Copper coils are wound round the twelve teeth of a servo motor's stator. This part covers the teeth at one end of the core; z = 0 is the core's end face.

- Teeth: 11 mm wide, every 30° from 0°, with the slots' floor at 53.2 mm from the axis.
- Tooth tips: they end at the core's 81 mm bore, and leave slot mouths 2.8 mm wide, through which the coils are wound. Behind the tips the slots widen, at 42.5 mm from the axis.
- Slot liners stand 3.5 mm out of the core beside each tooth.
- Holes in the core at 54.5 mm radius: 2.3 mm at 60° and 300°, 2.8 mm at 180°.
- Each coil lies between radii of 43.3 and 52.7 mm and builds up 5.2 mm.
- The rotor, 79.8 mm across, passes through; the housings' inside is 112.8 mm across.
- A connection ring, 1.4 mm thick with 1.8 mm holes at 30°, 180° and 330° on the same radius, sits over the coils.
- Twelve wire ends of 0.76 mm leave inward, 10° to either side of 15°, 75° and so on.
- The same part serves both ends: 12,000 a year.

One moulded ring replaces twelve loose caps and gives the coils a firm form to be wound on. Glass-filled, flame-retardant PBT is stiff enough for wire tension, and 12,000 a year pay for the mould.

Over each tooth lies a saddle, 10.9 mm wide so that it fits between the liners. It is 4.5 mm high with its edges rounded to 1 mm for the wire, and hollow underneath to a 1.5 mm wall. Coil and saddle together reach 9.7 mm, so the cheeks inside and the rim outside are 10 mm high: they hold the turns in, and the connection ring rests clear of the copper.

The inner radius of 40.7 mm clears the rotor by 0.8 mm. Three pins enter the core; the thicker one at 180° lets the part on in one position only. Their symmetry lets the same part serve both ends. Three 1.5 mm pegs locate the connection ring, and twelve notches, 1.4 mm wide, let the wire ends out.

CAD program (FreeCAD, mm):

```python
"""Tooth insulator. Covers one end of all twelve teeth, and fits between the liners. z = 0 is the end of the stack."""

import math
import FreeCAD as App
import Part
from FreeCAD import Vector

draft = 1
core_draft = 2
teeth = 12
tooth_w = 11
neck_r = 42.5
slot_r = 53.2
slot_mouth = 2.8
coil_in_r = 43.3
insulator_in_r, insulator_out_r, insulator_play, insulator_draft = 40.7, 56.3, 0.05, 0.5
saddle_h, saddle_wall, cheek_h = 4.5, 1.5, 10
insulator_pins, insulator_pin_h = {2: 2, 6: 2.5, 10: 2}, 3  # tooth: diameter; the thick one lets it on in one way only
peg_teeth = (1, 6, 11)
peg_r = 54.5
peg_d = 1.5
peg_h = 2.4
lead_notch = 1.4
tap_angle = 10

origin, up = Vector(0, 0, 0), Vector(0, 0, 1)


def polar(r, angle):
    return r * math.cos(math.radians(angle)), r * math.sin(math.radians(angle))


def lean(height, angle):
    """How far a drafted wall moves sideways over a height."""
    return height * math.tan(math.radians(angle))


tooth_angle = 360 / teeth
slot_angles = [(k + 0.5) * tooth_angle for k in range(teeth)]


def tapered(bottom, top, height):
    """The solid between two outlines, at z = 0 and at the height. Corners may coincide."""
    low = [Vector(x, y, 0) for x, y in bottom]
    high = [Vector(x, y, height) for x, y in top]
    sides = [list(side) for side in zip(low, low[1:] + low[:1], high[1:] + high[:1], high)]
    faces = []
    for outline in [low, high] + sides:
        corners = [p for p, q in zip(outline, outline[1:] + outline[:1]) if p != q]
        faces.append(Part.Face(Part.makePolygon(corners + corners[:1])))
    return Part.Solid(Part.Shell(faces))


def rounded_rectangle(x, length, width, r, z):
    arcs = []
    for sx, sy, start in ((1, 1, 0), (-1, 1, 90), (-1, -1, 180), (1, -1, 270)):
        centre = Vector(x + sx * (length / 2 - r), sy * (width / 2 - r), z)
        arcs.append(Part.makeCircle(r, centre, up, start, start + 90))
    edges = []
    for arc, following in zip(arcs, arcs[1:] + arcs[:1]):
        edges += [arc, Part.makeLine(arc.Vertexes[-1].Point, following.Vertexes[0].Point)]
    return Part.Wire(edges)


def regular_polygon(flat_r, z):
    corners = [Vector(*polar(flat_r / math.cos(math.pi / teeth), angle), z) for angle in slot_angles]
    return Part.makePolygon(corners + corners[:1])


insulator_pin_places = [(polar(peg_r, tooth * tooth_angle), d) for tooth, d in insulator_pins.items()]
pegs = [polar(peg_r, tooth * tooth_angle) for tooth in peg_teeth]


def coil_taps():
    """The angles of both ends of each pair of coils."""
    return [middle + side * tap_angle for middle in slot_angles[::2] for side in (-1, 1)]


def cheek_corners(shrink=0):
    """One side of the cheek, from the bore past the slot's mouth and lip to the coil. X runs outward along the tooth."""
    cos, sin = polar(1, tooth_angle / 2)
    gap = insulator_play + shrink
    lip, flank, mouth = neck_r - gap, tooth_w / 2 - gap, slot_mouth / 2 + gap
    front, back = insulator_in_r - 1 + shrink, coil_in_r - shrink
    return [
        (front, (front * sin - mouth) / cos),
        (lip * cos + mouth * sin, lip * sin - mouth * cos),
        ((lip - flank * sin) / cos, flank),
        (back, flank),
        (back, 0),
        (front, 0),
    ]


def insulated_tooth():
    """The saddle that carries one coil's end, and the cheek on the tooth's tip. X runs outward along the tooth."""
    flank = tooth_w / 2 - insulator_play

    # half of the cheek; the draft rounds the inner corner between lip and flank into a cone
    shrink = lean(cheek_h, draft)
    cos, sin = polar(1, tooth_angle / 2)
    bottom, top = cheek_corners(), cheek_corners(shrink)
    root = bottom[2]
    half = tapered(
        bottom[:2] + [root] * 3 + bottom[3:],
        top[:2] + [(root[0] - shrink * cos, root[1] - shrink * sin), root, (root[0], root[1] - shrink)] + top[3:],
        cheek_h,
    )
    corner = Part.makeCone(0, shrink, cheek_h, Vector(*root, 0), up, 90 - tooth_angle / 2)
    half = half.cut(corner.rotated(Vector(*root, 0), up, 180 + tooth_angle / 2))

    # cheek
    cheek = half.fuse(half.mirror(origin, Vector(0, 1, 0))).removeSplitter()
    bore = Part.makeCone(insulator_in_r, insulator_in_r + shrink, cheek_h)
    cheek = cheek.cut(bore.rotated(origin, up, 180))  # seam away from the tooth

    # saddle
    x = coil_in_r - 0.5
    top_y = flank - lean(saddle_h, draft)
    profile = Part.makePolygon([
        Vector(x, -flank, 0),
        Vector(x, flank, 0),
        Vector(x, top_y, saddle_h),
        Vector(x, -top_y, saddle_h),
        Vector(x, -flank, 0),
    ])
    saddle = Part.Face(profile).extrude(Vector(slot_r - coil_in_r + 1, 0, 0))
    saddle = saddle.makeFillet(
        1, [e for e in saddle.Edges if e.BoundBox.ZMin > saddle_h - 0.01 and e.BoundBox.XLength > 1]
    )

    # hollow under the saddle
    middle = (coil_in_r + slot_r) / 2
    length, width = slot_r - coil_in_r - 1, 2 * (flank - saddle_wall)
    depth = saddle_h - saddle_wall
    inset = lean(depth, draft)
    hollow = Part.makeLoft([
        rounded_rectangle(middle, length, width, 1, 0),
        rounded_rectangle(middle, length - 2 * inset, width - 2 * inset, 1 - inset, depth),
    ], True, True)
    return cheek.fuse(saddle).removeSplitter().cut(hollow)


part = Part.makeCone(insulator_out_r, insulator_out_r - lean(cheek_h, draft), cheek_h)
opening_r = slot_r + insulator_play
part = part.cut(Part.makeLoft([
    regular_polygon(opening_r, 0),
    regular_polygon(opening_r + lean(cheek_h, insulator_draft), cheek_h),
], True, True))

tooth = insulated_tooth()
part = part.multiFuse([tooth.rotated(origin, up, k * tooth_angle) for k in range(teeth)]).removeSplitter()

# ways for the coils' ends
notch = Part.makeBox(6, lead_notch, lead_notch, Vector(neck_r - 3, -lead_notch / 2, cheek_h - lead_notch))
part = part.cut([notch.rotated(origin, up, angle) for angle in coil_taps()])

studs = [Part.makeCylinder(peg_d / 2, peg_h, Vector(*place, cheek_h)) for place in pegs]
for place, d in insulator_pin_places:
    tip_r = d / 2 - lean(insulator_pin_h, core_draft)
    studs.append(Part.makeCone(d / 2, tip_r, insulator_pin_h, Vector(*place, 0), Vector(0, 0, -1)))

result = part.multiFuse(studs).removeSplitter()
Part.show(result)
```
